- Job: the visible head and trunk of a desk robot, lowered over its base. It holds the face and a touch sensor.
- Datum: middle of the plan, z from the desk, front at -y.
- Base: 80 x 56 outline, top at z 19. Its lip is 3 high and fits a 76 x 52 room with 2.4 corner chamfers; it is left out for 7.4 at each front screw, along both sides from y -20 to 16.2 and along the back from x -30.8 to 30.8. 2.5 x 12 screws rise 8 above z 19 at (±25, -23.2) and (±34.5, 12.5).
- Face, centred at z 74.5: lens 66 x 47 x 1 against the front wall; lit picture 57.6 x 43.2; display 74 x 50 x 4, its front at y -23.
- Behind the display a retainer, 74.6 wide and 3 thick, slides up from below. Its back is at y -16.
- Touch board 42 x 24 x 1, centred at x -7, senses through the roof.
- Turning arm necks, 12.8 across, pass both sides at y -5.5, z 48.5; hubs of 15 x 17.5 cover them outside.
- Height limit 115. Load: 15 N pat on top. Dry classrooms; 30 a year.

Everything must enter through the open bottom, so the inside is built from upright features. It is filament-printed in PLA on its roof, which lets rails and screw pilots stand upright; only the window's sill needs support.

Walls and roof are 2 mm. That is thin enough to try touch sensing through, and a 15 N pat stresses the roof to only about 6 MPa (195 N mm on a 52 mm wide strip).

The window is 58 x 43.6 with a bevelled rim, 0.2 clear of the lit picture on all four sides; at 41 high it would hide 1.1 mm of the picture at top and at bottom. Its corners, rounded to 2.5, still hide 0.75 mm of each picture corner, measured diagonally, so the face must be drawn clear of them. The lens still laps the wall by 1.7 there. The foam gasket between lens and display opens only 42 high and would hide 0.6 at each end, so its designer is asked for an opening 43.6 high, which leaves 1.7 of foam above and below. A shallow frame on three sides places the lens, and another under the roof places the touch board. Rails 1.6 thick back the retainer at y -16. The front screw bosses end at y -20.6, which leaves 4.6 mm for the 4 mm display to pass. All four bosses run out into the walls on a steep slope and so print without support.

The shoulder holes are 14 across, 0.6 clear of the necks all round, so the shell carries no arm load. The hubs hide them.

The model, in build123d:

```python
"""Shell."""

from build123d import *

WIDTH, DEPTH, HEIGHT = 80, 56, 102
SEAM = 19
WALL = 2
CORNER, ROOF_EDGE = 2.4, 1.4  # chamfers of the room; the wall follows them, with round blends outside
SEAM_EDGE = 0.2
ROOM_X = WIDTH / 2 - WALL
ROOM_Y = DEPTH / 2 - WALL
CEILING = HEIGHT - WALL
WINDOW_W, WINDOW_H, WINDOW_R, WINDOW_Z, WINDOW_BEVEL, WINDOW_BLEND = 58, 43.6, 2.5, 74.5, 1.5, 1  # 0.2 clear of the lit picture on all four sides, not at the corners
BOARD_PLAY = 0.5
RIB = 1.6
LIP_T = 1.2
CASE_FRONT_X, CASE_FRONT_Y, CASE_X, CASE_REAR_Y = 25, -23.2, 34.5, 12.5  # two screws in the front wall, two in the side walls
CASE_SCREWS = [(side * x, y) for x, y in ((CASE_FRONT_X, CASE_FRONT_Y), (CASE_X, CASE_REAR_Y)) for side in (1, -1)]
CASE_SCREW_L = 12
CASE_PILOT = 2
CASE_GRIP = 4
CASE_PILOT_DEEP = CASE_SCREW_L - CASE_GRIP + 1
BOSS_W = 5.2
BOSS_H = 11
LENS_W = 66
LENS_H = 47
LENS_T = 1
GASKET_T = 3
GASKET_SQUEEZE = 1
GLASS_T = 2.4
LCD_W, LCD_H, LCD_BOARD_T = 74, 50, 1.6  # the board that carries the panel
RETAINER_T = 3
RAIL_W = 5
LENS_Y = -ROOM_Y
GLASS_Y = LENS_Y + LENS_T + GASKET_T - GASKET_SQUEEZE
RETAINER_Y = GLASS_Y + GLASS_T + LCD_BOARD_T
RAIL_Y = RETAINER_Y + RETAINER_T
GUIDE_X = LCD_W / 2 + BOARD_PLAY
SHOULDER_Y, SHOULDER_Z = -5.5, 48.5
SHOULDER_HOLE = 14
TOUCH_W, TOUCH_D, TOUCH_T, TOUCH_X = 42, 24, 1, -7


def block(xs, ys, zs, mode=Mode.ADD):
    """A box between two limits on each axis, as a feature of the piece being built."""
    with Locations(tuple(sum(span) / 2 for span in (xs, ys, zs))):
        Box(*(abs(b - a) for a, b in (xs, ys, zs)), mode=mode)


def outline(grow):
    """The room's plan, grown or shrunk all round."""
    with BuildSketch() as plan:
        Rectangle(2 * ROOM_X, 2 * ROOM_Y)
        chamfer(plan.vertices(), CORNER)
        if grow:
            offset(amount=grow, kind=Kind.ARC)
    return plan.sketch


def shell_room():
    with BuildPart() as room:
        extrude(outline(0), amount=CEILING)
        chamfer(room.edges().group_by(Axis.Z)[-1], ROOF_EDGE)
    return room.part


room = shell_room()
with BuildPart() as shell:
    add(room)
    offset(amount=WALL, kind=Kind.ARC)
    split(bisect_by=Plane.XY.offset(SEAM), keep=Keep.TOP)
    chamfer(shell.edges().group_by(Axis.Z)[0], SEAM_EDGE)
    add(room, mode=Mode.SUBTRACT)

    # window with its bevelled rim
    front = Plane((0, -DEPTH / 2, WINDOW_Z), x_dir=(1, 0, 0), z_dir=(0, -1, 0))
    with BuildSketch(front):
        RectangleRounded(WINDOW_W, WINDOW_H, WINDOW_R)
    extrude(amount=-WALL, mode=Mode.SUBTRACT)
    chamfer(shell.faces().filter_by(Axis.Y).sort_by(Axis.Y)[0].inner_wires()[0].edges(), WINDOW_BEVEL)
    fillet(shell.faces().filter_by(Axis.Y).sort_by(Axis.Y)[0].inner_wires()[0].edges(), WINDOW_BLEND)

    # frame that places the lens, frame that places the touch board
    with BuildSketch(front.offset(-WALL)):
        with Locations((0, RIB / 2)):
            Rectangle(LENS_W + 2 * RIB, LENS_H + RIB)
        Rectangle(LENS_W + 2 * BOARD_PLAY, LENS_H + 2 * BOARD_PLAY, mode=Mode.SUBTRACT)
    extrude(amount=-LENS_T)
    with BuildSketch(Plane.XY.offset(CEILING)):
        with Locations((TOUCH_X, 0)):
            Rectangle(TOUCH_W + 2 * (BOARD_PLAY + LIP_T), TOUCH_D + 2 * (BOARD_PLAY + LIP_T))
            Rectangle(TOUCH_W + 2 * BOARD_PLAY, TOUCH_D + 2 * BOARD_PLAY, mode=Mode.SUBTRACT)
    extrude(amount=-TOUCH_T)

    for side in (1, -1):
        wall_x = side * ROOM_X
        # rail behind the retainer, and guide for the display's edge
        block((side * (ROOM_X - RAIL_W), wall_x), (RAIL_Y, RAIL_Y + RIB), (SEAM, CEILING))
        with BuildSketch(Plane.XZ.offset(-RAIL_Y)):
            low = WINDOW_Z - LCD_H / 2
            Polygon((wall_x, low - 3), (wall_x, CEILING), (side * GUIDE_X, CEILING), (side * GUIDE_X, low), align=None)
        extrude(amount=RAIL_Y - GLASS_Y - 1, dir=(0, -1, 0))

        # screw bosses, which run out into the side wall and into the front wall
        for plane, wall, inner in ((Plane.XZ.offset(-CASE_REAR_Y), wall_x, side * (CASE_X - BOSS_W / 2)),
                                   (Plane.YZ.offset(side * CASE_FRONT_X), -ROOM_Y, CASE_FRONT_Y + BOSS_W / 2)):
            with BuildSketch(plane):
                Polygon((inner, SEAM), (wall, SEAM), (wall, SEAM + 2 * BOSS_H), (inner, SEAM + BOSS_H), align=None)
            extrude(amount=BOSS_W / 2, both=True)

    with Locations(Plane.XY.offset(SEAM)):
        with Locations(*[Location(at, (180, 0, 0)) for at in CASE_SCREWS]):
            CounterSinkHole(CASE_PILOT / 2, CASE_PILOT / 2 + 0.3, CASE_PILOT_DEEP, 90)

    # shoulder holes, hidden by the hubs
    with BuildSketch(Plane.YZ):
        with Locations((SHOULDER_Y, SHOULDER_Z)):
            Circle(SHOULDER_HOLE / 2)
    extrude(amount=WIDTH, both=True, mode=Mode.SUBTRACT)

result = shell.part
```
